The robot's plastic lid is held to an aluminium tub by M3 cap screws (head 5.5 mm across), with a foam gasket between. Screwed down directly, the plastic would creep and the foam would be crushed. We need a part at each screw that carries the clamping force and sets the foam's thickness.

Take the tub's rim as zero. The fitted foam reaches from 0 to 1.0 mm and the lid's plastic from 1.0 to 4.2 mm, both with a 5 mm hole. Above that the lid has a 7 mm counterbore. A hand-tight screw pulls with about 1 kN. The part has to stay in the lid when the lid comes off, and it sees rain. With ten screws a robot, that is 1,000 a year.

The screw force has to reach the rim through metal, so this is a flanged tube. The shank is 4.2 mm long, exactly foam plus plastic, and the foam cannot be squeezed below 1.0 mm.

I turn it from free-cutting brass: drilled and parted from bar in one chucking, with no coating needed against rain. The shank is 5.05 mm in a 5 mm hole, so it presses in and stays with the lid. A 0.2 mm taper at its tip starts it straight. The 3.4 mm bore clears the screw. At the tapered tip the ring is 7.9 mm², so 1 kN gives 127 MPa, which the brass bears.

The flange, 6.8 mm across and 0.8 mm thick, fits the counterbore. It holds the plastic down and gives the screw head a full seat.

The part in CadQuery (millimetres):

```python
"""Lid sleeve. z = 0 is the underside of the flange, 4.2 mm above the tub's rim; the shank points down."""

import cadquery as cq

CLEAR = {2: 2.4, 2.5: 2.9, 3: 3.4, 4: 4.5}
TUB_Z = 20
TUB_H = 60
LID_LIP = 3.5
LID_SKIRT = 10.5
LID_TOP = 95
LID_H = LID_LIP + LID_SKIRT
LID_SEAT = 3.2
LID_HOLE = 5
LID_SLEEVE_D, LID_FLANGE_D, LID_FLANGE_T = LID_HOLE + 0.05, 6.8, 0.8  # the screws clamp flanged sleeves, which are pressed into the lid
LID_SLEEVE_L = LID_TOP - LID_H + LID_SEAT - TUB_Z - TUB_H  # leaves the foam 1 mm thick


def section(*points):
    """Half the section of a round piece: points (radius, z)."""
    return cq.Workplane("XZ").polyline(points).close()


def lid_sleeve_profile():
    shank, flange = LID_SLEEVE_D / 2, LID_FLANGE_D / 2
    return [(shank - 0.2, -LID_SLEEVE_L), (shank, 0.4 - LID_SLEEVE_L), (shank, 0), (flange, 0), (flange, LID_FLANGE_T)]


result = section(
    (CLEAR[3] / 2, -LID_SLEEVE_L), *lid_sleeve_profile(), (CLEAR[3] / 2, LID_FLANGE_T)
).revolve(360, (0, 0, 0), (0, 1, 0))
```
